Four legs carry a spraying drone on two skids, each leaning outward by 17 degrees. Measured down the leg's axis from the frame plate, an 18.1 mm socket holds it from a floor at 8 mm to a mouth at 38 mm, two tank clamps of 18 mm bore sit at 156 and 226 mm, a brace joint slides on at 248 mm, and the skid's socket runs from 358 mm to its floor at 385 mm, with the skid's axis at 400 mm; 3.2 mm blind rivets enter from the outer side at 29, 156, 226, 248 and 369 mm. A hard landing brings 117 N up and 60 N outward at the skid, in mud and farm chemicals, and the yearly number is 10,000.

The joints slide on from the end and all want 18 mm, so the leg is a plain round tube, 377 mm long, to fill the space between the two socket floors.

The landing bends it most at the upper socket's mouth: 117 N x 106 mm + 60 N x 346 mm = 33 N m. A 1 mm wall has a section modulus of 215 mm³, which gives 154 MPa. At the upper tank clamp the moment is down to 22 N m, but a rivet hole lies in the outermost fibre. With a local factor of three that is about 310 MPa. 7075-T6, at some 500 MPa, takes it; a soft alloy would not.

All five 3.3 mm holes lie in one line along the outer side, so one jig drills them without turning the tube, and a riveter reaches them with the tank in place. Sawing, drilling and anodising are the whole route.

The model, in CadQuery:

```python
"""Leg. It lies along x, from its upper end at x = 0, which sits 8 mm down from the frame plate; z points to the outer side."""

import math
import cadquery as cq


def cos(degrees):
    return math.cos(math.radians(degrees))


RIVET_HOLE = 3.3
ARM_Z = 418
TUBE_WALL, SOCKET_WALL = 1, 2.5
PLATE_T = 2
CLAMP_H = 17
DECK = CLAMP_H + PLATE_T  # the plates' outer faces
SKID_D = 25
FOAM_D = 33
SKID_Z = FOAM_D / 2
LEG_D = 18
LEG_LEAN = 17
LEG_TOP = ARM_Z - DECK
LEG_SPAN = (LEG_TOP - SKID_Z) / cos(LEG_LEAN)
LEG_SEAT = 8
LEG_RIVET = 29
TEE_RIVET = 31
LEG_L = round(LEG_SPAN - LEG_SEAT - SKID_D / 2 - SOCKET_WALL)
MOUNT_AT, BUFFER_AT, BRACE_AT = 156, 226, 248  # down the leg
LEG_HOLES = [(at - LEG_SEAT, 1, RIVET_HOLE) for at in (LEG_RIVET, BRACE_AT, LEG_SPAN - TEE_RIVET, MOUNT_AT, BUFFER_AT)]
d = LEG_D
length = LEG_L
holes = LEG_HOLES

part = cq.Workplane("YZ").circle(d / 2).circle(d / 2 - TUBE_WALL).extrude(length)
for x, side, hole in holes:
    part = part.cut(cq.Workplane("XY", origin=(x, 0, 0)).circle(hole / 2).extrude(side * d))

result = part
```
